- Joins a steel chain sprocket to a moulded nylon wheel, centres both, and passes up to 96 N m from the motor and 120 N m when its brake holds.
- Datum: the wheel's side face, on its axis.
- Sprocket: 5 thick, bore 57.6, its middle 9 mm outside the datum. The chain's side plates reach in to a radius of 44.2.
- Wheel: a round pocket, 58 across at the face and 57.6 at its floor, 12.2 deep. A hub up to 48.3 across stands in its middle. Four ribs, 2.6 wide and 90° apart, start 3.5 below the face.
- Four metal pillars, 10 across, end at the datum on a 74 mm circle, at 45° to the ribs. M6 screws run from the sprocket into them.
- Splashes, grit, chain oil.
- 4,000 a year.

The torque goes through the four screws and pillars: with the brake holding, 120 / (4 × 0.037) = 810 N each. Aluminium carries that easily, and 6061-T6 turns cleanly from a slice of heavy tube.

The flange is 6.5 thick, which puts the middle of the sprocket at 9 mm. Its 86 mm diameter backs the pillars fully, since they reach 84, and stays over 1 mm inside the chain's plates. Four 6.6 mm holes take the screws.

A 57.4 mm spigot on each side does the centring. One is 4 long and enters the 5 mm sprocket without standing through. The other goes 10 deep into the pocket and stops short of its floor, so that the flange seats on the pillars. The 50 mm bore clears the wheel's hub.

Four slots, 3 wide and 7.5 deep, are milled into the long spigot's end. They slip over the ribs and line up the screw holes; they don't carry the drive.

The model, in CadQuery:

```python
"""Sprocket carrier. The flange lies from z = 0, at the sprocket, up to z = 6.5, which is the wheel's side face; one pilot enters the sprocket, the other the wheel's pocket."""

import math
import cadquery as cq

CLEAR = {3: 3.4, 4: 4.5, 5: 5.5, 6: 6.6, 8: 9}  # ISO 273 clearance holes
WHEEL_X = 92
BOLT_R = 37
CHAIN_X = 83
SPROCKET_T = 5
CARRIER_D, CARRIER_BORE, CARRIER_PILOT, CARRIER_SPIGOTS = 86, 50, 57.4, (4, 10)
CARRIER_SLOT = (3, 7.5)  # four, over the ribs in the wheel's pocket
CARRIER_T = WHEEL_X - CHAIN_X - SPROCKET_T / 2


def polar(radius, angle):
    return radius * math.cos(math.radians(angle)), radius * math.sin(math.radians(angle))


WHEEL_BOLTS = [polar(BOLT_R, 45 + 90 * k) for k in range(4)]

bore, pilot, rim = CARRIER_BORE / 2, CARRIER_PILOT / 2, CARRIER_D / 2
low, high = -CARRIER_SPIGOTS[0], CARRIER_T + CARRIER_SPIGOTS[1]

slot = cq.Workplane("XY", origin=(0, 0, high - CARRIER_SLOT[1])).box(CARRIER_D, *CARRIER_SLOT, centered=(True, True, False))

carrier = (
    cq.Workplane("XZ")
    .polyline([(bore, low), (pilot - 0.5, low), (pilot, low + 0.5), (pilot, 0), (rim, 0), (rim, CARRIER_T), (pilot, CARRIER_T), (pilot, high - 0.5), (pilot - 0.5, high),
               (bore, high)])
    .close()
    .revolve(360, (0, 0, 0), (0, 1, 0))
    .cut(slot)
    .cut(slot.rotate((0, 0, 0), (0, 0, 1), 90))
    .copyWorkplane(cq.Workplane("XY", origin=(0, 0, high)))
    .pushPoints(WHEEL_BOLTS)
    .hole(CLEAR[6])
)

result = carrier
```
